Behind each hanging handle of a chest of drawers lies a black plate that protects the lacquered front and hides the holes. Positions are from the middle of the plate, in mm.
- Two steel eyes carry the handle, 37 either side of the middle. Their legs pass through the plate as a bundle 4 wide and 3.14 high.
- Just outside the plate the legs flare apart at 45 degrees above and below. The flare seats on the plate and sets how far the eye stands out.
- Holes in the wood: 5.2 across; they must be covered.
- The handle swings up and down and reaches 56 either side.
- Load: about 20 N from each eye when the drawer is pushed shut.
- Make 600 a year.

The eyes clamp this plate to the drawer, so it needs little strength. It is 1.21 mm DC01 steel, laser cut, tumbled and blackened.

Each eye gets a slot 4.4 wide and 4.2 high. The legs pass with a little play, and the 45-degree flare lands on the slot's upper and lower edges. The slot's height therefore fixes how far the eye stands off. It is also smaller than the 5.2 mm hole in the wood, which the plate covers.

The eyes alone would let the ends lift, so each end has a dome nail, 62.5 mm from the middle. That is outside the swinging handle's 56 mm. The ends are rounded lobes 20 high round those nails, which makes the plate 145 long. Between them it narrows to 13 at the middle, and at the slots it is still about 15 high.

The part in CadQuery (millimetres):

```python
"""Backplate."""

import cadquery as cq

SHEET = 1.21
NAIL_HOLE = 1.8
EYES = 74
PLATE, PLATE_END, PLATE_WAIST = 145, 20, 13
LOBES = PLATE - PLATE_END  # a nail in each
EYE_SLOT = (4.4, 4.2)

x = LOBES / 2
plate = (
    cq.Workplane("XY")
    .moveTo(-x, PLATE_END / 2)
    .threePointArc((0, PLATE_WAIST / 2), (x, PLATE_END / 2))
    .threePointArc((PLATE / 2, 0), (x, -PLATE_END / 2))
    .threePointArc((0, -PLATE_WAIST / 2), (-x, -PLATE_END / 2))
    .threePointArc((-PLATE / 2, 0), (-x, PLATE_END / 2))
    .close()
    .extrude(SHEET)
)
eyes = cq.Workplane("XY").rarray(EYES, 1, 2, 1).rect(*EYE_SLOT).extrude(SHEET)
nails = cq.Workplane("XY").rarray(LOBES, 1, 2, 1).circle(NAIL_HOLE / 2).extrude(SHEET)

result = plate.cut(eyes).cut(nails)
```
